An air cylinder's outward stroke is set by an adjustable stop on the rear end of its rod. Distances run rearward from the cylinder's fixed rear nose, with the rod drawn in.

1. The rod ends at 43.5 mm. It is threaded M8x1.25 back to 12.75 mm; ahead of that it is a smooth 7.98 mm shank.
2. A plastic buffer on the stop's front fills 10 to 15 mm at full stroke. It has a 14 mm plug, 4 mm long, with a 14.7 mm bead 2.3 to 2.6 mm behind the joint. It must snap in and be replaceable.
3. The stop must move 10 mm forward from there.
4. A 5 mm lock nut jams behind it, flush with the rod's end. The fitter must hold the stop with a spanner meanwhile.
5. It takes 264 N of thrust, with repeated blows.
6. It stays within 34 mm across and is wiped damp.
7. Annual quantity is 5,000.

Between the buffer at 15 mm and the lock nut at 38.5 mm, the collar is 23.5 mm long. Moved 10 mm forward, its front end passes over the smooth shank, where a thread would bind. So only the rear 12 mm is tapped, one and a half diameters, and the rest is bored to 10.5 mm. The short thread is also quicker to tap.

The front recess is 14 mm in diameter and 5 mm deep, 1 mm deeper than the buffer's plug, so the buffer seats on the collar's face and not on its plug. A 14.9 mm groove, 2 to 4.2 mm behind the face, catches the bead. The mouth opens to 15 mm to lead it in.

The outside is 19.8 mm. A hexagon 18 mm across flats and 7.5 mm long is milled at the rear, next to the lock nut. Free-cutting steel 11SMnPb30 suits turning and tapping, and zinc plating covers the damp wiping.

The model, in FreeCAD:

```python
"""Stop collar: z runs rearward from its front face, which lies at 15 mm in the brief."""

import math

import FreeCAD as App
import Part
from FreeCAD import Vector

ROD = 8
EDGE = 0.3  # broken edges
COLLAR_D, COLLAR_L, COLLAR_AF, COLLAR_HEX, COLLAR_BORE = 19.8, 23.5, 18, 7.5, 10.5
COLLAR_THREAD = 12
PLUG_D, PLUG_L, BEAD_D, BEAD_Z = 14, 4, 14.7, 2  # the buffer's snap
RECESS_L, CATCH_D, CATCH_W = PLUG_L + 1, BEAD_D + 0.2, 2.2


def turned(outline):
    """Closes an outline of (diameter, z) on the axis and revolves it about Z."""
    points = [(0, outline[0][1]), *outline, (0, outline[-1][1]), (0, outline[0][1])]
    half = Part.Face(Part.makePolygon([Vector(d / 2, 0, z) for d, z in points]))
    return half.revolve(Vector(0, 0, 0), Vector(0, 0, 1), 360)


COLLAR = [(COLLAR_D - 2 * EDGE, 0), (COLLAR_D, EDGE), (COLLAR_D, COLLAR_L - 1), (COLLAR_D - 2, COLLAR_L)]

collar = turned(COLLAR)

# hexagon at the top, with corners on the x axis
hex_z = COLLAR_L - COLLAR_HEX
hex_r = COLLAR_AF / 2 / math.cos(math.radians(30))
corners = [
    Vector(hex_r * math.cos(math.radians(60 * i)), hex_r * math.sin(math.radians(60 * i)), hex_z)
    for i in range(6)
]
hexagon = Part.Face(Part.makePolygon(corners + corners[:1])).extrude(Vector(0, 0, COLLAR_HEX))
collar = collar.cut(Part.makeCylinder(COLLAR_D, COLLAR_HEX, Vector(0, 0, hex_z)).cut(hexagon))

# countersunk hole for the rod
collar = collar.cut(Part.makeCylinder(ROD / 2, COLLAR_L))
collar = collar.cut(Part.makeCone(ROD / 2, ROD / 2 + EDGE, EDGE, Vector(0, 0, COLLAR_L - EDGE)))

# bore, and the recess and catch for the buffer
collar = collar.cut(Part.makeCylinder(COLLAR_BORE / 2, COLLAR_L - COLLAR_THREAD))
collar = collar.cut(turned([(PLUG_D + 1, 0), (PLUG_D, 0.8), (PLUG_D, RECESS_L)]))
collar = collar.cut(Part.makeCylinder(CATCH_D / 2, CATCH_W, Vector(0, 0, BEAD_Z)))

result = collar.removeSplitter()
Part.show(result)
```
